A cam that swings 300° needs an arm that catches it, in either direction, if its drive overruns.

- Datum: the cam's axis; distances outward from the end plate's face.
- Seat: a 12 mm shaft end with two flats 8 mm apart, ending 20.2 mm out. At mid-swing one flat faces the buffer, and the arm points straight away from it. A 1.5 mm flag shares it, lying from 13 to 14.5; this arm comes next. An M4 screw with a 12 mm washer clamps both.
- Target: a rubber buffer, 20 mm across, centred at radius 32, from 16 to 24 mm out. Behind it, from 0 to 16, is a steel collar 12 mm across.
- At either end of the swing the arm's middle stands 30° from the buffer's. It should touch about 4° later, and reach the collar before 15°.
- Blow: 600 N at the buffer.
- A cover's roof is 25 mm out.
- 300 a year, dry.

The stack decides the thickness. Flag and arm must stand above the flats' end for the screw to clamp them; 1.5 + 6 = 7.5 mm against 7.2 does that. At 6 mm the arm also overlaps the buffer by 4.5 mm and the collar by 1.5, so one flat piece meets both.

The arm is 9 mm wide with a round tip at 30 mm radius. That shape touches the buffer after 3.8° and the collar after 13.4°, the same either way.

The blow acts on a lever of at most 25 mm, so up to 15 N m reaches the flats. Where the arm leaves its 24 mm hub, bending is about 600 × 13.5/(6 × 9²/6) = 100 MPa. S355 takes that easily, and 4 mm fillets ease the corner.

A laser cuts the whole part, flatted hole included. The hole has 0.1 mm of play all round so that it slides on, and a hard blow can therefore turn the dog by 1.3° and mark the hole's flats.

CAD program (CadQuery, mm):

```python
"""Stop dog. An arm along +X; the outer face is z = 0."""

import cadquery as cq

JOURNAL_D = 12
DOG_FLATS = 8
DOG_T, DOG_W, DOG_R, DOG_HUB_D, DOG_FILLET, DOG_PLAY = 6, 9, 30, 24, 4, 0.1


def dog_hole():
    """Fits the two flats on the shaft end."""
    flats = (
        cq.Workplane("XY")
        .rect(DOG_FLATS + 2 * DOG_PLAY, 2 * JOURNAL_D)
        .extrude(DOG_T)
    )
    return (
        cq.Workplane("XY")
        .circle(JOURNAL_D / 2 + DOG_PLAY)
        .extrude(DOG_T)
        .intersect(flats)
    )


def dog_blank():
    arm = (
        cq.Workplane("XY")
        .moveTo((DOG_R - DOG_W / 2) / 2, 0)
        .slot2D(DOG_R + DOG_W / 2, DOG_W)
        .extrude(DOG_T)
    )
    return (
        cq.Workplane("XY")
        .circle(DOG_HUB_D / 2)
        .extrude(DOG_T)
        .union(arm)
        .edges("|Z")
        .edges(cq.selectors.BoxSelector((0, -DOG_W, 0), (DOG_HUB_D / 2, DOG_W, DOG_T)))
        .fillet(DOG_FILLET)
    )


result = dog_blank().cut(dog_hole())
```
